Where the cord leaves a hair straightener there is a visible step between the rigid tail and the soft cord guard. Please design the trim piece that hides it, in a bright copper look.

Measure along the cord's axis from the tail's end face. The tail is 19.5 mm across there. A spigot 14.2 mm across stands 3.2 mm out of it. Through the spigot runs a rotor, 11 mm across, that turns with the cord. The guard is fixed to the rotor; its front face is at 4.5 mm and its neck is 14 mm across. Guard and rotor must turn freely.

A cut-off moulding stub, less than 0.7 mm high, stands on the tail's end face about 8 mm from the axis. It is on the tail's upper half, which closes from above once the piece, the rotor and the guard are on; the rotor then has 0.15 mm of end play each way. The piece goes on before the rotor, carries no load, and should need no fastener of its own. 100,000 a year.

The guard can hold the trim in place, so no clip or glue is needed. An inner lip, 1 mm thick, lies from 3.35 to 4.35 mm, between the spigot's end and the guard's face, with 0.15 mm free on each side. Its 11.6 mm opening clears the rotor by 0.3 mm all round.

The 14.5 mm bore slips over the spigot and has a small lead-in. Outside, the collar falls from the tail's 19.5 mm to 17 mm over its 5 mm length, and the rear edge is rounded. It reaches 0.5 mm past the guard's face, so the joint is hidden.

The front face has a ring-shaped relief, 0.7 mm deep, for the moulding stub. A 0.8 mm rim outside it still meets the tail all round.

When the tail's upper half closes, a stub that stands on the end face has to pass that rim. The collar can then draw back only 0.3 mm, 0.15 mm to the guard and 0.15 mm with the rotor, so a 0.7 mm stub would foul the rim by 0.4 mm. A gap in the rim would let it in, but would show in the copper. So I ask the tail's designer to sink the stub in a notch in the tail's end face, 0.7 mm deep and 2.5 mm wide. The tail doesn't have this notch yet, and needs it before the collar is made. The notch must run out at the seam between the tail's halves, or the upper half would catch in its mould. It must stop short of the tail's outer edge, so that the rim hides it. The stub then lies below the end face and passes the rim. The relief stays for a stub that is cut too long: if less than 0.3 mm of it stands out of the notch, it still passes with the collar drawn back, and the rim then closes over it.

I mould it in ABS, which takes copper plating well, and lacquer it against tarnish.

The part in CadQuery (millimetres):

```python
"""Collar. A trim ring whose lip is trapped between the spigot and the cord guard. Its front is relieved for the moulding stub on the tail.
The tail's end face still needs a notch to sink the stub in; the relief clears what may stand out of it.
z = 0 is the tail's end face, and z runs along the cord; TAIL_END and SPIGOT_END are counted from the straightener's hinge."""

import math
import cadquery as cq

TAIL_D = 19.5
TAIL_END = 35.5
FIT = 0.15
RUN = 0.3
STUB_ROOM = 0.7
SPIGOT_D, SPIGOT_END, COLLAR_L, COLLAR_LIP, COLLAR_END_D = 14.2, 38.7, 5, 1, 17
ROTOR_D = 11

r, lip, seat, rim = (SPIGOT_D + RUN) / 2, ROTOR_D / 2 + RUN, SPIGOT_END - TAIL_END + FIT, TAIL_D / 2 - 0.8

# the outside leaves the tail at a slope of -0.08 and bows out from the chord
drop = (TAIL_D - COLLAR_END_D) / 2
bow = math.tan((math.atan2(drop, COLLAR_L) - math.atan(0.08)) / 2) / 2
arc_mid = (COLLAR_L / 2 + bow * drop, (TAIL_D + COLLAR_END_D) / 4 + bow * COLLAR_L)

collar = (
    cq.Workplane("ZX")
    .polyline([(COLLAR_L, COLLAR_END_D / 2), (COLLAR_L, r + 0.1), (seat + COLLAR_LIP, r), (seat + COLLAR_LIP, lip), (seat, lip),
               (seat, r), (STUB_ROOM + 0.5, r), (STUB_ROOM, r + 0.3), (STUB_ROOM, rim - 0.1), (0, rim), (0, TAIL_D / 2)])
    .threePointArc(arc_mid, (COLLAR_L, COLLAR_END_D / 2))
    .close()
    .revolve(360, (0, 0), (1, 0))
    .edges(">Z")
    .edges(cq.selectors.RadiusNthSelector(-1))
    .fillet(0.7)
)

result = collar
```
